The lid stay of a parts washer locks by resting its knee slightly past centre. Please design the knee's lower link, including the stop. Positions count from the knee axis; "inner" is the face toward the upper link.

- **Knee rivet:** its 3.5 mm tail is set in this link. Its 5 mm shoulder stands on the inner face and carries two disc springs, 10 mm across, that press with 270 N.
- **Lower arm:** a 12 mm strip on the inner face, with 3.1 mm holes 35 and 45 mm down, on a line 4 mm to one side of the axis. It bends into this link's plane from 51 mm down.
- **Upper link:** 2 mm thick, 1.2 mm off the inner face. Its straight edge runs upward, 10 mm from the axis on that same side. The stop must meet this edge when the stay is straight; the link folds away from it by 167 degrees.
- **Load:** a hand pushes the knee home with 6 N, midway between pivots 192 mm apart.
- **Room:** folded, the other half's centre line is 15 mm from the line of the arm's holes at 30 mm down.

Splashes of cleaner reach it. 20,000 a year.

This link joins three things in one 2 mm sheet: a seat for the knee's springs, a lap for the arm and a stop. It is DC01 from a progressive die, zinc plated.

The eye is 20 mm across, a full seat for the 10 mm springs. Its hole is 3.6 mm, so the rivet's 5 mm shoulder can't pass and stands on the sheet. The 12 mm strip is set 4 mm off the axis, onto the line of the arm's holes. It ends 50 mm down, just before the arm's bend, and clears the folded other half by 3 mm at 30 mm down.

A nose runs 16 mm up past the axis and carries a tab, folded up at the side. The tab is 7 mm wide and stands 3.7 mm above the inner face, 0.5 mm past the upper link. The hand gives 6 x 192 / 4 = 288 N mm, or 23 N at the tab's middle, 12.5 mm from the axis. With 3.2 mm of lever, 74 N mm over 7 x 2² / 6 = 4.7 mm³ is 16 N/mm², far below yield.

The model, in OpenSCAD:

```openscad
// Lower link.

$fn = 96;

STRIP_T = 2;
STRIP_W = 12;
STAY_L = 192;
LAP_HOLES = [51, 61];
LINK_L = 50;
LAP_RIVET = 3;
EYE_D = 20;
KNEE_OFFSET = (EYE_D - STRIP_W) / 2;
// the tab that the knee rests on
STOP_FROM = 9;
STOP_TO = 16;
STOP_R = 1;
TAIL_D = 3.5;
RIVET_PLAY = 0.1;
LAP_HOLE = LAP_RIVET + RIVET_PLAY;
DISC_FREE = 0.75;
DISC_SQUEEZE = 0.15;
SHOULDER = STRIP_T + 2 * (DISC_FREE - DISC_SQUEEZE);
MID = STRIP_T / 2;
STOP_H = SHOULDER + STRIP_T + 0.5;

END_R = 1;
NOSE_R = 3;
eps = 0.01;

// A knee link about its pivot, running toward -y; its straight edge lies at -x.
module link_outline(nose) {
    circle(d = EYE_D);

    translate([-KNEE_OFFSET, 0])
        hull() {
            translate([-STRIP_W / 2, -LINK_L / 2])
                square([STRIP_W, LINK_L / 2]);
            for (side = [-1, 1])
                translate([side * (STRIP_W / 2 - END_R), END_R - LINK_L])
                    circle(END_R);
        }

    translate([STOP_R - EYE_D / 2, 0])
        hull() {
            square([STRIP_W - STOP_R, nose - NOSE_R]);
            square([STRIP_W - STOP_R - NOSE_R, nose]);
            translate([STRIP_W - STOP_R - NOSE_R, nose - NOSE_R])
                circle(NOSE_R);
        }
}

// The bent strip of the stop tab, with z drawn along y.
module stop_profile() {
    bend = [STOP_R - EYE_D / 2, STRIP_T + STOP_R];
    outer_r = STOP_R + STRIP_T;
    step = 360 / $fn;

    polygon(concat(
        [[-KNEE_OFFSET, 0]],
        [for (a = [270 : -step : 180]) bend + outer_r * [cos(a), sin(a)]],
        [[-EYE_D / 2 - STRIP_T, STOP_H], [-EYE_D / 2, STOP_H]],
        [for (a = [180 : step : 270]) bend + STOP_R * [cos(a), sin(a)]],
        [[-KNEE_OFFSET, STRIP_T]]
    ));
}

module hole(d) {
    translate([0, 0, -eps])
        cylinder(d = d, h = STRIP_T + 2 * eps);
}

difference() {
    union() {
        linear_extrude(STRIP_T)
            link_outline(STOP_TO);

        // the stop tab stands across the upper link's edge
        translate([0, STOP_TO, 0])
            rotate([90, 0, 0])
                linear_extrude(STOP_TO - STOP_FROM)
                    stop_profile();
    }

    hole(TAIL_D + RIVET_PLAY);

    for (y = LAP_HOLES)
        translate([-KNEE_OFFSET, y - STAY_L / 2, 0])
            hole(LAP_HOLE);
}
```
